The door of a robot's safety fence needs a window that people can see through and a dropped part can't break. The door is a 2 mm sheet-steel pan, 1,130 x 1,850 mm, with edges folded 20 mm inward. Its opening starts 150 mm from every edge and has 40 mm corner radii. On the inside, the heads of the handle screws begin 1,033 mm from the hinged edge. A 12 kg load moving at 1.25 m/s may hit the window from inside, with about 9 J. One door goes with each machine, 120 a year.

Glass would have to be laminated to stay in place after a blow. Polycarbonate bends instead, so I take a 6 mm sheet; at 880 x 1,600 mm it weighs about 10 kg, which a hinged door carries easily.

The pane overlaps the 830 x 1,550 mm opening by 25 mm on each side. That strip takes the adhesive, so the polycarbonate has no screw holes from which cracks could start.

I bond it to the inner face of the door. A blow from the robot then presses the pane against the steel instead of peeling it off.

Its edge lies 1,005 mm from the hinged side, 28 mm clear of the handle screws. A plain rectangle is enough, routed from sheet, since the door's steel hides the square corners.

CAD program (CadQuery, mm):

```python
"""Fence door pane."""

import cadquery as cq

SKIN_T = 2
PANE_T = 6
FENCE_BAY = 1130
FENCE_DOOR_W, FENCE_DOOR_H = FENCE_BAY, 1850

result = (
    cq.Workplane("XY", origin=(125, 125, SKIN_T))
    .box(FENCE_DOOR_W - 2 * 125, FENCE_DOOR_H - 2 * 125, PANE_T, centered=False)
)
```
